Spray gets into the drone's front bay at the corner where the arm comes out, and we need something to shut that opening. Take the aircraft's centre as datum, x to the side and forward as negative y.

The floor and roof plates are 40 mm apart. Their edge runs from (135, -207) to (155, -220) and then to (117, -280). The side rail, with its back at x 135, stops at y -195. The front beam stops at x 114.5, with its face at y -280.

A 32 mm arm tube leaves at mid-height through (121, -232.5), heading 32° forward of straight out. A clamp block reaches 20 mm outward from that point along the tube. The clamp takes the flight loads; this part sees only spray, hosing and vibration. It is fitted over the tube before the roof goes on. Both front corners need one, 200 a year in all.

Nothing loads this piece, so it only has to follow the plates and seal. A bent sheet would need several folds, each placed to a few tenths. Sintered nylon gives the shape directly, without a tool.

The wall is 1.8 mm thick and follows the plates' edge, with 5 mm outer corners, from the end of the rail to the end of the beam. Opposite the clamp its inner face stands 20.2 mm from the clamp's centre, so it clears the block by 0.2 mm.

It is 39.4 mm high, which leaves 0.3 mm for sealant above and below; the ends have the same gap. Sintered nylon strays by up to 0.3 mm at this size, so with gaps of 0.1 mm a piece could come out 0.1 mm too high for the plates. With 0.3 mm it comes out 39.7 mm high at most and goes in; the sealant fills what is left. A piece that strays toward the clamp block, only 0.2 mm away, is set up to 0.1 mm further out along the tube. The tube passes through a 32.4 mm hole at mid-height, with 3.5 mm of wall left over and under it. The 0.2 mm that stays open round the tube is filled with sealant too. Because the hole is in the middle, the same piece turned over fits the other side.

The model, in CadQuery:

```python
"""Front corner wall, the right-hand one in its place on the aircraft. Heights count from the ground, so the tube's axis crosses the wall at z = 266."""

import cadquery as cq

ARM_Z = 266
WHEELBASE, FRONT_SPAN = 995, 1090
FRONT_SWEEP = 32
FRAME_H = 40
FLANGE = 20
RAIL_X, RAIL_FRONT = 135, -195
NOSE_Y, WELL_Y = -280, 82
CROSS_L = 2 * (RAIL_X - FLANGE) - 1
DECK_MARGIN = 4
DECK_CORNER = 5
CLAMP_AT = 500
CLAMP_L = 40
CLAMP_W = 50
CORNER_WALL, SEALANT = 1.8, 0.3  # sealant: the gap at every edge, for sintered nylon strays by up to 0.3
TUBE_D = 32


def point(place, *at):
    return (place * cq.Location(at)).toTuple()[0]


pod = cq.Location((FRONT_SPAN / 2, -WHEELBASE / 2, ARM_Z), (0, 0, 1), -FRONT_SWEEP)
clamp = pod * cq.Location((-CLAMP_AT, 0, 0))


def deck_outline():
    """Plan of the front bay's right half: square at the tank, with a lobe over the arm clamp."""
    outer, side = CLAMP_L / 2 + DECK_MARGIN / 2, CLAMP_W / 2 + DECK_MARGIN
    near_x, near_y, _ = point(clamp, outer, side, 0)
    far_x, far_y, _ = point(clamp, outer, -side, 0)
    root_x, root_y, _ = point(clamp, 0, side, 0)
    waist = near_y + (root_y - near_y) * (near_x - RAIL_X) / (near_x - root_x)
    corner = near_x + (far_x - near_x) * (NOSE_Y - near_y) / (far_y - near_y)
    return [(0, NOSE_Y), (corner, NOSE_Y), (near_x, near_y), (RAIL_X, waist), (RAIL_X, -WELL_Y), (0, -WELL_Y)]


plan = deck_outline()
x, rail = CROSS_L / 2 + SEALANT, RAIL_FRONT - SEALANT
height = FRAME_H - 2 * SEALANT
low = ARM_Z - height / 2

outside = (
    cq.Workplane("XY", origin=(0, 0, low))
    .polyline(plan).close()
    .extrude(height)
    .edges("|Z").fillet(DECK_CORNER)
)
inside = (
    cq.Workplane("XY", origin=(0, 0, low))
    .polyline(plan).close()
    .offset2D(-CORNER_WALL, "intersection")
    .extrude(height)
    .edges("|Z").fillet(DECK_CORNER - CORNER_WALL)
)
corner_block = (
    cq.Workplane("XY")
    .box(2 * RAIL_X - x, rail - (NOSE_Y - 1), height, centered=False)
    .translate((x, NOSE_Y - 1, low))
)
tube = cq.Workplane("YZ").circle((TUBE_D + 0.4) / 2).extrude(CLAMP_L).val().moved(clamp)

result = outside.cut(inside).intersect(corner_block).cut(cq.Workplane(obj=tube))
```
